- Half of a drone's end frame: joins two beams and two folding arms. 40,000 a year, outdoors.
- Datum: joint with the other half z = 0; x from the centre line, features on both sides; y toward the frame's end.
- Beams: 25 × 50 mm, centred on x 150, z 0, ending at y 252.
- M5 through bolts: (150, 185), (150, 240), (168.2, 270.5), (177.5, 217.7), (84, 262).
- The other half's hollow 8.03 mm dowels, each round a bolt, stand 5 mm proud at (±168.2, 270.5); spacing scatters by ±0.23.
- Hinge bushes: 13 mm outside; axis through (242.9, 270.1, −4.9) along (0.07, −0.10, 0.99); 3.1 kN across each.
- Latch: M6 pivot at (159.8, 327.1), bearing face z 24.5. Its 8 mm catch: (167.4, 342.7).
- In flight each arm points 34° from x toward y; its latch presses the end of its 58 mm knuckle against both halves of the frame, centred on (183.4, 277.8, 0).
- Stop the arm at 124° of folding, the latch at 90°.
- Outside: leg sockets on z 40 (rear frame only); circuit board on M3 at (±50, 235) and (±50, 289), z 46; cover on M4 at (±106, 288).

Two hinges, two latches, stops and board posts in one piece, 40,000 times a year, call for a die casting in A380. I make it a shallow box, open at the joint, with a 2.5 mm plate and 1.6 mm side walls, so that it draws straight off its core. Windows take weight out of the plate.

The 3.1 kN at each hinge would bend so thin a plate. Braces therefore run from the hinge seats and stop studs to the bolt bosses. Paired ribs bear on the beams over their webs, where a box tube is stiff.

Apart from drilled and tapped holes, only the seats that locate something are machined. The right dowel gets a reamed 8 mm hole. A second round hole would jam with ±0.23 mm of scatter, so the left one is a slot, 8.08 by 8.88 mm: it leaves ±0.42 mm along the line of the dowels, and still locates fore and aft. Bush and catch seats are reamed, the bush seats in line with the leaning pin.

The part in build123d (millimetres):

```python
"""Inner yoke."""

from collections import namedtuple
from functools import cache
from math import cos, radians, sin, tan
from build123d import *

CUT = Mode.SUBTRACT
Z = Vector(0, 0, 1)


def polar(r, angle, at=(0, 0)):
    return at[0] + r * cos(radians(angle)), at[1] + r * sin(radians(angle))


def both(*spots):
    """Each spot and its twin on the other side of x = 0."""
    return [(s * x, y) for x, y in spots for s in (1, -1)]


def whole(half):
    """An outline from its right half. Corners are (x, y) or (x, y, radius)."""
    return [*half, *((-p[0], *p[1:]) for p in reversed(half))]


def rect(x0, x1, y0, y1, r=0):
    return [(x0, y0, r), (x1, y0, r), (x1, y1, r), (x0, y1, r)]


def oblong(w, h, r=0, at=(0, 0)):
    return rect(at[0] - w / 2, at[0] + w / 2, at[1] - h / 2, at[1] + h / 2, r)


def strip_between(a, b, width):
    side = (Vector(b) - Vector(a)).normalized().cross(Z) * (width / 2)
    return [tuple(Vector(p) + side * s)[:2] for p, s in ((a, 1), (b, 1), (b, -1), (a, -1))]


Drilled = namedtuple("Drilled", "at along d depth tap tap_depth ream", defaults=(0, 0, 0))
PITCH = {3: 0.5, 4: 0.7, 5: 0.8, 6: 1.0, 8: 1.25}
CLEAR = {3: 3.4, 4: 4.5, 5: 5.5, 6: 6.6, 8: 8.5}


def tapped(at, along, m, length):
    return Drilled(Vector(at), Vector(along), m - PITCH[m], length + 3 * PITCH[m] + 0.3 * m, m, length)


MOTOR_X, MOTOR_Y = 830, 714
ARM_LENGTH, ARM_ANGLE = 780, 34  # from the root's stop face to the rotor axis
HINGE_ROLL = 7  # front arms fold downward and rear arms upward
FOLD = 124
LATCH_OPEN = 90
ROOT = polar(-ARM_LENGTH, ARM_ANGLE, (MOTOR_X, MOTOR_Y))
AT_ROOT = Pos(*ROOT) * Rot(0, 0, ARM_ANGLE)
PIN, LATCH_PIVOT = (45, -40), (8, 54)  # along and across the arm, from its root
DRAFT, PIN_DRAFT = 1.2, 0.6


def by_root(u, v):
    return tuple((AT_ROOT * Pos(u, v)).position)[:2]


YOKE_HALF, CHEEK, YOKE_WALL = 40, 2.5, 1.6
YOKE_BACK = 222
YOKE_LEG = 172.5
BEAM_X = 150
BEAM_W = 25
BEAM_H = 50
SOCKET, SOCKET_TURN = (195, 248), 190
SOCKET_BOLTS = [polar(35, -50), (45.7, 0), polar(35, 50)]
AT_SOCKET = Pos(*SOCKET) * Rot(0, 0, SOCKET_TURN)
BEAM_BOLTS = (185, 240)
YOKE_BOLTS = [(BEAM_X, y) for y in BEAM_BOLTS] + [tuple((AT_SOCKET * Pos(*p)).position)[:2] for p in SOCKET_BOLTS[::2]] + [(84, 262)]
DOWEL = YOKE_BOLTS[2]
DOWEL_D = 8
DOWEL_SEAT = 6
DOWEL_SLOT, DOWEL_SLOT_W, DOWEL_FLOAT = (-DOWEL[0], DOWEL[1]), DOWEL_D + 0.08, 0.4  # the inner yoke's left seat is a slot, its width held within 0.02: it locates its dowel fore and aft only
BOARD_POSTS, POST_HEIGHT = both((50, 235), (50, 289)), 6
COVER_SCREWS = both((106, 288))
SENSOR = (168, 312)
YOKE_BOX = [(133, YOKE_BACK, 4), (133, YOKE_LEG, 4), (167, YOKE_LEG, 4), (167, 192, 6), (191, 210, 8), (*by_root(0, -30), 4), (*by_root(0, 29.2), 4)]
YOKE_PLATE = [(131.5, 220.5, 3), (131.5, 171, 5), (168.5, 171, 5), (168.5, 190, 6), (268, 256, 16), (254, 291, 16), (176, 334, 20), (139, 349, 7), (139, 303.5, 4)]
CATCH_EAR = rect(150, 175, 330, 350, 7.4)
YOKE_WINDOWS = [rect(*w, 4) for w in ((-20, 20, 228, 257), (-20, 20, 267, 296), (58, 114, 228, 252), (58, 97, 272, 296), (30, 54, 242, 257), (30, 54, 267, 282))]
STOP_STUD, STUD_END, BRACE, BRACE_NODE, BRACE_FOOT = 7, {1: 14, -1: 28}, 5, (198, 253), (172, 247)
CHANNEL_R = 23
LUG_R = 12
LUG_HALF = 28.5
LUG_PLAY = 0.3
PIN_SEAT = 36.5
BUSH_D = 13
BUSH_FLANGE = (18, 1.5)
LATCH_ROOM = 49
LATCH_BACK = 6
CATCH_D = 8
CATCH_PIN = 5
CATCH = (LATCH_PIVOT[0] + 15, LATCH_PIVOT[1] + LATCH_BACK + CATCH_PIN / 2 + 0.2)
THROW = 0.5
COLLAR_H = 4
WAVE_T = 0.5
LATCH_H = LATCH_ROOM - COLLAR_H - WAVE_T
LATCH_Z = (WAVE_T - COLLAR_H) / 2


def blended(points, radii, closed=True):
    """A line through points in space, each corner rounded to its radius."""
    corners = []
    for k, (p, r) in enumerate(zip(points, radii)):
        if r:
            a, b = (points[k - 1] - p).normalized(), (points[(k + 1) % len(points)] - p).normalized()
            half = radians(a.get_angle(b)) / 2
            corners.append((p + a * (r / tan(half)), p + (a + b).normalized() * (r / sin(half) - r), p + b * (r / tan(half))))
        else:
            corners.append((p,))
    edges = []
    for here, onward in zip(corners, corners[1:] + corners[:1] * closed):
        if len(here) == 3:
            edges.append(Edge.make_three_point_arc(*here))
        if (onward[0] - here[-1]).length > 1e-6:
            edges.append(Edge.make_line(here[-1], onward[0]))
    return Wire(edges)


def sketch(points, z=0, on=Plane.XY):
    return Face(blended([on.from_local_coords((p[0], p[1], z)) for p in points], [p[2] if len(p) > 2 else 0 for p in points]))


def inset(points, by):
    """The same outline, moved inward."""
    flat = [Vector(p[0], p[1]) for p in points]
    hand = 1 if sum(a.cross(b).Z for a, b in zip(flat, flat[1:] + flat[:1])) > 0 else -1
    out = []
    for k, p in enumerate(flat):
        a, b = (p - flat[k - 1]).normalized(), (flat[(k + 1) % len(flat)] - p).normalized()
        q = p + Z.cross(a + b) * (hand * by / (1 + a.dot(b)))
        r = points[k][2] if len(points[k]) > 2 else 0
        out.append((q.X, q.Y, r and max(r - by * (1 if hand * a.cross(b).Z > 0 else -1), 0.2)))
    return out


def lean(height, draft=DRAFT):
    return abs(height) * tan(radians(draft))


def ruled(sections):
    """A solid with straight flanks from section to section."""
    skin = Solid.make_loft([section.outer_wire() for section in sections], ruled=True).faces()
    straight = lambda face: all(abs(e.length - (e @ 1 - e @ 0).length) < 1e-6 for e in face.edges())
    return Solid(Shell([Face(Wire([Edge.make_line(e @ 0, e @ 1) for e in face.edges()])) if straight(face) else face for face in skin]))


def prism(points, z0, z1, draft=0, on=Plane.XY):
    """An outline at z0 drawn out to z1, narrowing by the draft."""
    if draft:
        return ruled([sketch(points, z0, on), sketch(inset(points, lean(z1 - z0, draft)), z1, on)])
    return Solid.extrude(sketch(points, z0, on), on.z_dir * (z1 - z0))


def rod(spot, d, z0, z1, draft=0, on=Plane.XY):
    """A round of diameter d at z0 drawn out to z1, narrowing by the draft."""
    foot = Plane(on.from_local_coords((*spot, z0)), on.x_dir, on.z_dir * (z1 - z0))
    if draft:
        return Solid.make_cone(d / 2, d / 2 - lean(z1 - z0, draft), abs(z1 - z0), foot)
    return Solid.make_cylinder(d / 2, abs(z1 - z0), foot)


def pad(points, z0, z1, draft=0, on=Plane.XY, mode=Mode.ADD):
    add(prism(points, z0, z1, draft, on), mode=mode)


def boss(spots, d, z0, z1, draft=0, on=Plane.XY, mode=Mode.ADD):
    add([rod(p, d, z0, z1, draft, on) for p in spots], mode=mode)


def spin(profile, on=Plane.XY, mode=Mode.ADD):
    """Revolves (radius, height) corners about the plane's normal."""
    revolve(sketch(profile, on=Plane(on.origin, on.x_dir, -on.y_dir)), Axis(on.origin, on.z_dir), mode=mode)


def drill(holes):
    """Drilled holes with their points; threads stand at the major diameter."""
    for h in holes:
        r, wide = (h.ream or h.d) / 2, (h.tap or h.ream or h.d) / 2
        step = [(wide, h.tap_depth), (r, h.tap_depth)] if h.tap else []
        spin([(0, 0), (wide, 0), *step, (r, h.depth - 0.6 * r), (0, h.depth)], Plane(h.at, z_dir=h.along), CUT)


AT_PIN = AT_ROOT * Rot(HINGE_ROLL, 0, 0) * Pos(*PIN)


def pin_point(z):
    return (AT_PIN * Pos(0, 0, z)).position


def fold_stud(way):
    """Where the lug's edge lies with the arm folded, at the height where it first meets an upright stud."""
    z = way * (CHANNEL_R + 0.6 if way > 0 else LUG_HALF - LUG_PLAY / 2)
    edge = LUG_R - lean(abs(z) - CHANNEL_R)
    return (AT_PIN * Rot(0, 0, -FOLD) * Pos(18, -edge - STOP_STUD / 2, z)).position


@cache
def yoke_casting(way):
    """Half of an end frame: a ribbed box between two hinge cheeks. Its open side lies on z = 0."""
    face, under, end = way * YOKE_HALF, way * (YOKE_HALF - CHEEK), STUD_END[way]
    hub, stud = tuple(pin_point(way * 33))[:2], fold_stud(way)
    latch_stud = (AT_ROOT * Pos(*LATCH_PIVOT) * Pos(THROW, 0) * Rot(0, 0, LATCH_OPEN) * Pos(13, LATCH_BACK + STOP_STUD / 2, LATCH_Z + way * LATCH_H / 2)).position
    box = [(0, YOKE_BACK), *YOKE_BOX, (0, YOKE_BOX[-1][1])]
    with BuildPart() as yoke:
        pad(whole(YOKE_BOX), 0, under, -PIN_DRAFT)
        pad(inset(whole(YOKE_BOX), YOKE_WALL), 0, under, 1, mode=CUT)
        pad(whole(YOKE_PLATE), under, face)
        for x in (25, 120):
            pad(rect(x - 1.4, x + 1.4, YOKE_BACK + 1, box[-1][1] - 1), under, way * 16, DRAFT)
        pad(rect(-120, 120, 260.6, 263.4), under, way * 20, DRAFT)
        for y, span in zip(BEAM_BOLTS, ((134, 166), (120, 173))):
            for s in (1, -1):
                pad(rect(*span, y + s * 3, y + s * 5), way * BEAM_H / 2, under, -DRAFT)  # these bear on both webs of the beam
        boss(YOKE_BOLTS[:2], 11, way * BEAM_H / 2, under, -DRAFT)
        boss(YOKE_BOLTS[2:], 11, 0, under, -DRAFT)
        boss([by_root(*LATCH_PIVOT)], 14.5, way * LATCH_ROOM / 2, under, -DRAFT)
        if way > 0:
            pad(CATCH_EAR, under, face)
            boss([by_root(*CATCH)], 13, LATCH_ROOM / 2, under, -DRAFT)
            boss([by_root(*CATCH)], 6.5, face, LATCH_ROOM / 2, -PIN_DRAFT, mode=CUT)
        boss(BOARD_POSTS, 7, face + way * POST_HEIGHT, face, -2)
        boss(COVER_SCREWS, 8, under - way * 5, under, -2)
        for p, z in ((stud, way * end), (latch_stud, latch_stud.Z - way * 5)):
            boss([(p.X, p.Y)], STOP_STUD + 2 * lean(under - p.Z), under, z, DRAFT)
        # hinge seat, square to the leaning pin
        inside = lambda z: prism(oblong(180, 180), -way * 20, way * z, on=Plane(AT_PIN))
        brace = lambda a, b, z: prism(strip_between(a, b, BRACE), under, way * z, DRAFT)
        add(rod(hub, 28, under, way * 18, 2).cut(inside(LUG_HALF + BUSH_FLANGE[1])))
        # braces carry the seat and the stops through the box's wall to its bolts
        for a, b in (((stud.X, stud.Y), BRACE_NODE), (BRACE_NODE, BRACE_FOOT), YOKE_BOLTS[2:4]):
            add(brace(a, b, end + 1))
        boss([BRACE_NODE], 8, under, way * end, DRAFT)
        add(brace(by_root(*LATCH_PIVOT), (latch_stud.X, latch_stud.Y), LATCH_ROOM / 2 + 0.6))
        if way > 0:
            for a, b in ((polar(3, -90, hub), (170, 262)), (polar(10, -70, hub), (stud.X, stud.Y)), (polar(8, 90, hub), YOKE_BOLTS[2])):
                add(brace(a, b, 18).cut(inside(LUG_HALF + BUSH_FLANGE[1])))
        boss([hub], 27, face, face + way * 3, 2)
        add(rod(hub, 22, face + way * 3, way * 18, 2).cut(inside(PIN_SEAT)), mode=CUT)
        for window in YOKE_WINDOWS:
            pad(window, under, face, -2, mode=CUT)
        boss(YOKE_BOLTS, CLEAR[5], face, 0, -PIN_DRAFT, mode=CUT)
        boss([by_root(*LATCH_PIVOT)], 5, face, way * LATCH_ROOM / 2, -PIN_DRAFT, mode=CUT)
        if way < 0:
            boss([SENSOR], CLEAR[3], face, under, mode=CUT)
        split(bisect_by=Plane.YZ)
        add(beam_notch(way), mode=CUT)
        mirror(about=Plane.YZ)
    return yoke.part


def beam_notch(way):
    return prism(oblong(BEAM_W + 0.2, 14, at=(BEAM_X, YOKE_LEG)), way * BEAM_H / 2, 0, -DRAFT)


def yoke_holes(way):
    face, start, along = way * YOKE_HALF, pin_point(way * PIN_SEAT), (pin_point(0) - pin_point(way))
    holes = [Drilled(Vector(s * start.X, start.Y, start.Z), Vector(s * along.X, along.Y, along.Z), BUSH_D - 0.3, 12, ream=BUSH_D) for s in (1, -1)]
    holes += [Drilled(Vector(*p, face), Z * -way, 6.1, 19) for p in both(by_root(*LATCH_PIVOT))]
    holes += [Drilled(Vector(*p, 0), Z * way, DOWEL_D - 0.3, DOWEL_SEAT, ream=DOWEL_D) for p in both(DOWEL) if way < 0 or p != DOWEL_SLOT]
    holes += [Drilled(Vector(*p, face), -Z, CATCH_D - 0.3, 20, ream=CATCH_D) for p in both(by_root(*CATCH)) if way > 0]
    holes += [tapped((*p, face + way * POST_HEIGHT), Z * -way, 3, 10) for p in BOARD_POSTS]
    return holes + [tapped((*p, face), Z * -way, 4, 10) for p in COVER_SCREWS]


way = 1

with BuildPart() as yoke:
    add(yoke_casting(way))
    drill(yoke_holes(way))
    boss(both(DOWEL), DOWEL_D, 0, way * DOWEL_SEAT, mode=CUT)
    if way > 0:
        with BuildSketch(), Locations(DOWEL_SLOT):
            SlotCenterToCenter(2 * DOWEL_FLOAT, DOWEL_SLOT_W)
        extrude(amount=DOWEL_SEAT, mode=CUT)

result = yoke.part
```
